- The hand grip that sets the picture's size on a projector lens.
- Datum: the rear face of three bosses on the sleeve that it drives.
- Sleeve: 76.2 mm outside. Bosses at thirds, 4.6 mm wide, 41.2 mm radius, reaching 4.5 mm ahead, each with a pilot hole 2 mm ahead for a 2 × 6 tapping screw with a 3 mm head.
- The sleeve's own screw heads, 7.5 mm behind the datum, must stay reachable from outside.
- Focus ring: its rear rim, 92.6 mm across, lies 33.5 mm ahead and moves 0.8 mm either way. It turns on its own, and no gap may show between the two.
- Outside limit 115 mm.
- Twist 5 N m; 100 N push, 10 mm ahead of the datum.
- Indoor use, bare hands; 4,000 a year.

Hands, colour and volume point to an injection moulding, in grey PC-ABS. The ring is 39.8 mm long and 101.2 mm over its 36 ribs. The ribs stand 0.6 mm proud and widen toward the rear, so they draw with the mould and can be felt.

Its front covers the focus ring's rim by 4.3 mm, with about 0.9 mm of gap a side. That hides the joint at both ends of focus, though a hard squeeze can still close the gap.

At the rear, an inner shoulder seats on the bosses and three pads bear on their outsides. The screws sit on flat floors in notches that are open to the rear, so the mould forms them without slides; only the holes are drilled. A 5 N m twist at 41.2 mm radius loads each of the three screws with 40 N.

The tapered tail ends 2 mm behind the datum and leaves the sleeve's screws free.

CAD program (CadQuery, mm):

```python
"""Zoom ring, built about the lens's axis z, which runs rearward. The datum, the rear face of the sleeve's bosses, is at z = 62.5."""

import math

import cadquery as cq

THIRDS = (0, 120, 240)
DRAFT = 1
BLEND = 0.5  # radius at both rims, the rib tops and the inner shoulder
ZOOM_FRONT, ZOOM_CREST, ZOOM_SHOULDER, ZOOM_REAR = 24.7, 52.3, 55.5, 64.5
ZOOM_FRONT_R, ZOOM_R, ZOOM_REAR_R, ZOOM_BORE_R = 48.8, 50, 43, 47.2
RIBS, RIB_FRONT, RIB_H, RIB_FLANK, RIB_FRONT_W, RIB_REAR_W = 36, 31.7, 0.6, 0.4, 1.9, 2.7
ZOOM_SCREW_Z, ZOOM_SEAT_R, ZOOM_NOTCH_W, ZOOM_NOTCH_CORNER = 60.5, 43.2, 4.6, 2
THROAT_R, ZOOM_PAD_W, ZOOM_PAD_FRONT = 38.35, 7.6, 56.7
BOSS_R = 41.2
BOSS_REAR = 62.5
M2_CLEAR = 2.2


def section(points):
    """An outline in a plane through the axis: (r, z), or (r, z, radius) for a rounded corner."""
    corners = [point[:2] for point in points]
    outline = cq.Sketch().polygon([*corners, corners[0]])
    for r, z, radius in [point for point in points if len(point) == 3]:
        outline = outline.reset().vertices(cq.selectors.NearestToPointSelector((r, z, 0))).fillet(radius)
    return outline.reset()


def turned(points):
    """The solid of revolution of a section."""
    return cq.Workplane("XZ").placeSketch(section(points)).revolve(360, (0, 0, 0), (0, 1, 0))


def radial(r, z):
    """A workplane at radius r whose own z points outward and whose x points rearward."""
    return cq.Workplane(cq.Plane(origin=(r, 0, z), xDir=(0, 0, 1), normal=(1, 0, 0)))


def around(body, count=len(THIRDS)):
    """Copies of a body, evenly spaced about the axis."""
    shape = body.val()
    return cq.Workplane("XY").polarArray(0, 0, 360, count).eachpoint(lambda place: shape.moved(place))


def zoom_notch():
    """The notch of one of the zoom ring's screws. It is open to the rear, and its floor and sides have draft that way."""
    half, length = ZOOM_NOTCH_W / 2, ZOOM_REAR + 1 - ZOOM_SCREW_Z
    floor = (
        cq.Sketch()
        .polygon([(-half, -half), (length, -half - 0.3), (length, half + 0.3), (-half, half), (-half, -half)])
        .vertices("<X")
        .fillet(ZOOM_NOTCH_CORNER)
        .reset()
    )
    return (
        radial(ZOOM_SEAT_R, ZOOM_SCREW_Z)
        .transformed(rotate=(0, 0.6 * DRAFT, 0))
        .placeSketch(floor)
        .extrude(ZOOM_R - ZOOM_SEAT_R)
    )


drilled = True

outside = [(ZOOM_FRONT_R, ZOOM_FRONT, BLEND), (ZOOM_R, ZOOM_CREST), (ZOOM_R - 0.15, ZOOM_SHOULDER, 4), (ZOOM_REAR_R, ZOOM_REAR, BLEND)]
inside = [(ZOOM_BORE_R + 0.1, ZOOM_FRONT), (ZOOM_BORE_R - 0.35, ZOOM_SHOULDER - 0.5, 2), (BOSS_R + 0.7, BOSS_REAR, BLEND), (THROAT_R, BOSS_REAR), (THROAT_R + 0.05, ZOOM_REAR)]

profiles = []
for z, width in ((RIB_FRONT, RIB_FRONT_W), (ZOOM_CREST, RIB_REAR_W)):
    r = ZOOM_FRONT_R + (ZOOM_R - ZOOM_FRONT_R) * (z - ZOOM_FRONT) / (ZOOM_CREST - ZOOM_FRONT)
    profile = (
        cq.Sketch()
        .polygon([
            (r - 0.2, -width / 2),
            (r + RIB_H, -width / 2 + RIB_FLANK),
            (r + RIB_H, width / 2 - RIB_FLANK),
            (r - 0.2, width / 2),
            (r - 0.2, -width / 2),
        ])
        .vertices(">X")
        .fillet(BLEND)
        .reset()
    )
    profiles.append(profile.moved(cq.Location(cq.Vector(0, 0, z))))
rib = cq.Workplane("XY").placeSketch(*profiles).loft(ruled=True)

# pads that bear on the outsides of the sleeve's bosses
pad_draft = (BOSS_REAR - ZOOM_PAD_FRONT) * math.tan(math.radians(DRAFT * 0.6))
pad = (
    cq.Workplane("XY", origin=(0, 0, BOSS_REAR))
    .moveTo(BOSS_R + 4, 0)
    .rect(8, ZOOM_PAD_W)
    .workplane(offset=ZOOM_PAD_FRONT - BOSS_REAR)
    .moveTo(BOSS_R + 4, 0)
    .rect(8 - 2 * pad_draft, ZOOM_PAD_W - 2 * pad_draft)
    .loft(ruled=True)
)
room = turned([(0, ZOOM_FRONT), *inside, (0, ZOOM_REAR)]).cut(around(pad))

ring = (
    turned([(0, ZOOM_FRONT), *outside, (0, ZOOM_REAR)])
    .cut(room)
    .union(around(rib, RIBS))
    .cut(around(zoom_notch()))
)
if drilled:
    ring = ring.cut(around(radial(ZOOM_SEAT_R + 1, ZOOM_SCREW_Z).circle(M2_CLEAR / 2).extrude(-4)))

result = ring
```
